Two identical wheels serve the middle stages of a servo's gear train, so plan for 40,000 a year. Each is fixed to a hard pinion by a round 2.13 mm spigot that enters from above.

Each is driven by a hardened pinion of 9 teeth, module 0.3, shift +0.45, at 5.85 mm centres; moulded seats let that distance vary by 0.05 mm either way. The harder-worked wheel carries 40 mN m at stall, the other 13.

With z = 0 at the top of the wheel below, the wheel above starts at z = 1.9 mm. End play can bring either neighbour up to 0.27 mm closer. The nearest wall is 4.8 mm from the axis. The gears run in grease. Heat treatment after cutting should be avoided, since it would move the teeth.

The harder-worked place sizes both: 40 / 4.5 = 9 N at the teeth. On a 1 mm face the contact stress at the pitch point is about 980 MPa, too much for brass. I use 42CrMo4 bar as supplied at 30 HRC, so the wheel is turned, bored and hobbed with no hardening afterwards. Flank life is to be tested.

The centres give 39 teeth, less 9, so 30, with a -0.45 shift to match the pinion. The outside is 9.33 mm, inside the 4.8 mm radius. At 1 mm thick, centred in the space, it has 0.45 mm on each side and keeps 0.18 mm at worst.

Thinning the teeth by 0.04 mm covers the 0.036 mm that a close centre takes. The 2.1 mm bore is a 0.03 mm press on the spigot, with a chamfered mouth on the entry side.

The model, in CadQuery:

```python
"""Wheel, drawn from its underside, which lies at z = 0.45 mm in the brief."""

import math
import cadquery as cq

MODULE = 0.3
WHEEL_TEETH = 30
SHIFT = 0.45  # plus on the pinions against undercut, minus on the wheels
TOPPING = 0.2  # modules off a pinion's outside diameter, for a land on its tips
BACKLASH = 0.04
WHEEL_T = 1.0
WHEEL_BORE = 2.1
WHEEL_MOUTH = 0.15


def tip_d(teeth, shift):
    return MODULE * (teeth + 2 + 2 * shift - (TOPPING if shift > 0 else 0))


def involute_teeth(teeth, shift, thinned=0, module=MODULE, angle=20, outside=None):
    """The outline of a spur gear, with a tooth on +X."""
    a = math.radians(angle)
    pitch = module * teeth / 2
    base, root, tip = pitch * math.cos(a), pitch - (1.25 - shift) * module, (outside or tip_d(teeth, shift)) / 2
    foot = max(base, root)
    radii = [foot + (tip - foot) * (k / 4) ** 2 for k in range(5)]

    def half(r):
        roll = math.acos(base / r)
        return (math.pi / 2 + 2 * shift * math.tan(a) - thinned / module) / teeth + math.tan(a) - a - math.tan(roll) + roll

    def at(tooth, turn, r):
        return r * math.cos(2 * math.pi * tooth / teeth + turn), r * math.sin(2 * math.pi * tooth / teeth + turn)

    # under the base circle a flank runs straight to the land that the hob's tip leaves
    heel = (math.pi / 2 + 2.5 * math.tan(a)) / teeth if root < base else half(root)
    outline = cq.Workplane("XY").moveTo(*at(0, -heel, root))
    for k in range(teeth):
        if root < base:
            outline = outline.lineTo(*at(k, -half(base), base))
        outline = (
            outline
            .spline([at(k, -half(r), r) for r in radii[1:]], includeCurrent=True)
            .threePointArc(at(k, 0, tip), at(k, half(tip), tip))
            .spline([at(k, half(r), r) for r in radii[-2::-1]], includeCurrent=True)
        )
        if root < base:
            outline = outline.lineTo(*at(k, heel, root))
        outline = outline.threePointArc(at(k + 0.5, 0, root), at(k + 1, -heel, root))
    return outline.close()


result = (
    involute_teeth(WHEEL_TEETH, -SHIFT, BACKLASH)
    .extrude(WHEEL_T)
    .faces(">Z")
    .workplane(origin=(0, 0, WHEEL_T))
    .cskHole(WHEEL_BORE, WHEEL_BORE + 2 * WHEEL_MOUTH, 90)
)
```
